The free rear wheel of a pool robot is hollow and floods. A float shut inside it takes weight off the tail, so that the robot can climb walls.

Datum: the wheel's axis and middle plane, in mm.

- The chamber is 57 long. It is 76.8 across in the middle and narrows to 71.8 at both ends.
- A hub 13.6 across runs through it on the axis.
- Two joining posts, up to 7.0 across, run through it parallel to the axis, 22 from it on opposite sides.
- Net lift: at least 1.5 N, unchanged after seasons at 2 m depth.
- It goes in from one end before the wheel's halves are welded, and turns with the wheel.
- 20,000 a year.

Lift is volume, so the float fills the chamber as far as a plain shape can. It is a cylinder 71 mm across and 56 mm long, moulded in closed-cell foam, which takes up no water when the wheel floods. A hollow shell would need a welded seam that could leak.

The 71 mm come from the chamber's narrow ends, and 56 mm leaves 0.5 mm at each end. Following the crowned middle would gain little and would stop the float from leaving its mould in one direction.

The bore is 14 mm at its narrow end, 0.4 over the hub. Two holes from 7.4 mm upward pass the joining posts, which also make the float turn with the wheel. The outside and the holes have 0.6° of draft.

The volume is about 0.2 litre, or 2.0 N of displaced water. Foam of 100 kg/m³ weighs 0.2 N, which leaves 1.8 N.

The model, in CadQuery:

```python
"""Wheel float."""

import math
import cadquery as cq


def tan(angle):
    return math.tan(math.radians(angle))


DRAFT = 0.6
WHEEL_FLOAT = (71, 56)
FLOAT_PLAY = 0.4
REAR_PIN_R = 22
REAR_HUB = 13.6
REAR_SOCKET = 6.4


def post(d, z0, z1, draft=DRAFT):
    """A round post or hole, d across at z0; it narrows toward z1 by the draft."""
    high = abs(z1 - z0)
    return cq.Workplane(
        obj=cq.Solid.makeCone(
            d / 2, d / 2 - high * tan(draft), high, cq.Vector(0, 0, z0), cq.Vector(0, 0, z1 - z0)
        )
    )


def tube(outside, inside, z0, z1, draft=DRAFT):
    """A round wall that thins toward z1."""
    return post(outside, z0, z1, draft).cut(post(inside, z0, z1, -draft))


d, width = WHEEL_FLOAT
socket = post(REAR_SOCKET + 1, -width / 2, width / 2, -DRAFT)

result = (
    tube(d, REAR_HUB + FLOAT_PLAY, -width / 2, width / 2)
    .cut(socket.translate((REAR_PIN_R, 0, 0)))
    .cut(socket.translate((-REAR_PIN_R, 0, 0)))
)
```
